An Ethernet switch weighing 23 g with its plugs hangs under the right rim of a drone's guard. Take the guard's underside as z 0, and the line of two rim holes, 51 mm apart, as y 0 with y outward. M3 screws come down through these holes and stand out 4 mm below. The rim is flat from y −5 to 4.5. The switch is 18 mm deep, 52 mm long and 28 mm high; its outer face lies at y −9.5 and its top at z −6, with two M2.5 threads, 7 mm deep, at 22.5 mm each side of the middle, z −21. A data plug on its top and a supply plug at one end must stay free. The place is dry, with rotor draught and wall bumps at 1 m/s. Forty brackets cover a year.

The rim's screws reach only 4 mm below the guard, so the bracket must hold the threads itself. Two bosses, 8 mm deep, take 4 mm heat-set inserts flush with the top face, and each screw fills its insert.

A bar 3 mm thick and 65 mm long joins the bosses and stays within the flat of the rim. Two ears, also 3 mm thick, go down against the switch's outer face to its threads. An M2.5 x 8 screw through an ear gets 5 mm of thread and can't reach the bottom of the hole. The ears stand 2 mm inward of the bar, so a 5 mm deep web ties each one to its boss.

With everything on the outer face, the switch's top and ends stay free for the plugs.

The load is a fraction of a newton in flight. A bump at 1 m/s asks more: stopped within only 2 mm, at 250 m/s², the switch pulls with 6 N. On two ears of 14 x 3 mm, 13 mm below their webs, that is 2 MPa, so PA12 is ample. Sintered with its ears down, the bracket needs no bending or tool.

CAD program (OpenSCAD, mm):

```openscad
// Pod bracket.

$fn = 96;
eps = 0.01;

M2_5_HOLE = 2.7;
PRINT_PLAY = 0.2;  // added to holes and slots in printed pieces
M3_INSERT = 4;  // heat-set inserts: seat diameter, length
INSERT_L = 4;
LEAD_IN = 0.4;
SKIN = 1.5;
CORE = 18;
GUARD_T = 2 * SKIN + CORE;  // the blades run within this depth
RIM_BOLT = 183;
RIM_BOLT_PITCH = 51;
POD = [18, 52, 28];
POD_X = 164.5;
POD_SCREW_Y = 22.5;
POD_SCREW_Z = -GUARD_T - 21;
BRACKET_HALF = 32.5;
BRACKET_T = 3;
BRACKET_BOSS_H = 8;

face = POD_X + POD[0] / 2 - RIM_BOLT;
screw_z = POD_SCREW_Z + GUARD_T;

module block(x0, x1, y0, y1, z0, z1) {
    translate([x0, y0, z0])
        cube([x1 - x0, y1 - y0, z1 - z0]);
}

// A blind bore that opens toward +z at z = 0, with a chamfered mouth.
module insert_seat(diameter) {
    translate([0, 0, -INSERT_L - 2])
        cylinder(h = INSERT_L + 2 + eps, d = diameter);
    translate([0, 0, -LEAD_IN])
        cylinder(h = LEAD_IN + eps, r1 = diameter / 2, r2 = diameter / 2 + LEAD_IN + eps);
}

// The bar of a bracket under the rim: x along the rim, y outward from its two screws, z = 0 the guard's underside.
module rim_flange() {
    difference() {
        union() {
            block(-BRACKET_HALF, BRACKET_HALF, -4.5, 4, -BRACKET_T, 0);
            for (s = [1, -1])
                translate([s * RIM_BOLT_PITCH / 2, 0, 0])
                    block(-7, 7, -4.5, 4, -BRACKET_BOSS_H, 0);
        }
        for (s = [1, -1])
            translate([s * RIM_BOLT_PITCH / 2, 0, 0])
                insert_seat(M3_INSERT);
    }
}

// The leg on the +x side, with the hole for the pod's screw.
module pod_leg() {
    difference() {
        union() {
            block(POD_SCREW_Y - 4, BRACKET_HALF, face, face + BRACKET_T, screw_z - 6, -BRACKET_T);
            block(POD_SCREW_Y - 4, BRACKET_HALF, face, -4.5 + eps, -BRACKET_BOSS_H, -BRACKET_T);
        }
        translate([POD_SCREW_Y, face - eps, screw_z])
            rotate([-90, 0, 0])
                cylinder(h = BRACKET_T + 2 * eps, d = M2_5_HOLE + PRINT_PLAY);
    }
}

union() {
    rim_flange();
    pod_leg();
    mirror([1, 0, 0]) pod_leg();
}
```
